At the back of the robot's foot sits a box for two cable connectors. You're designing its back and both ends; a colleague has the top with its front rim, and the bottom plate.

Zero is the foot's upright face, at the box's centre. Top and bottom plates leave 100 mm between them and are 320 long. The front rim's back face is at 131, and the fold behind it has an inside radius of 2. Those plates are 2 mm thick.

The foot has four M6 holes at x ±50, 24 below and 16 above centre, an M6 earth stud at x 26, 22 below, and a 20 mm cable way 6 below centre. Loads are only the pull of hands and conduits. Dust must stay out. 150 a year.

Back and ends in one folded piece leave no seam at the two rear corners. I laser-cut it from 2 mm DC01, which folds and welds cleanly, and bend up both ends with an inside radius of 2.

It is 320 wide over the ends, level with the other plates. The height is 100, so it drops between top and bottom, and the ends reach to 131, just under the rim. Each joint is then an edge against a plate, easy to weld all round against dust. The free corners of the ends are rounded to 2.2 to clear the rim's fold.

The back carries every hole: five of 6.6 for the screws and the earth stud, and one of 20 in line with the cable way. No hole lies near a bend, so none is pulled out of round.

CAD program (CadQuery, mm):

```python
"""Connector box, drawn where it sits on the robot: the foot's upright face is at y = 290 and the box's centre at x = 0, z = 64; y points away from the foot, z up."""

import cadquery as cq

CLEAR = {3: 3.4, 4: 4.5, 5: 5.5, 6: 6.6, 8: 9, 10: 11}

FOOT_NECK = 290
NECK_BOLTS = [(x, z) for x in (-50, 50) for z in (40, 80)]
NECK_WAY, EARTH_STUD = (0, 58), (26, 42)
SHEET_T = 2
SETBACK = 2 * SHEET_T  # from a square bend's outside corner to its flat
BASE_BOX = (0, FOOT_NECK, 64)


def tray_sheet(at, half, high, deep):
    """Floor, near and far wall. They fit between the long walls and under the rim, and every seam is welded."""
    x, y, length = half, high - SHEET_T, deep - SHEET_T
    inside = (
        cq.Workplane("XY", origin=at)
        .box(2 * (x - SHEET_T), length - SHEET_T, 2 * y, centered=(True, False, True))
        .translate((0, SHEET_T, 0))
        .edges("|Z and <Y")
        .fillet(SETBACK - SHEET_T)
    )
    return (
        cq.Workplane("XY", origin=at)
        .box(2 * x, length, 2 * y, centered=(True, False, True))
        .edges("|Z and <Y")
        .fillet(SETBACK)
        .cut(inside)
        .edges("|X and >Y")
        .fillet(SHEET_T + 0.2)
    )


neck_face = cq.Workplane("XZ", origin=(0, FOOT_NECK, 0))

result = (
    tray_sheet(BASE_BOX, 160, 52, 133)
    .copyWorkplane(neck_face)
    .pushPoints([*NECK_BOLTS, EARTH_STUD])
    .hole(CLEAR[6])
    .copyWorkplane(neck_face)
    .pushPoints([NECK_WAY])
    .hole(20)
)
```
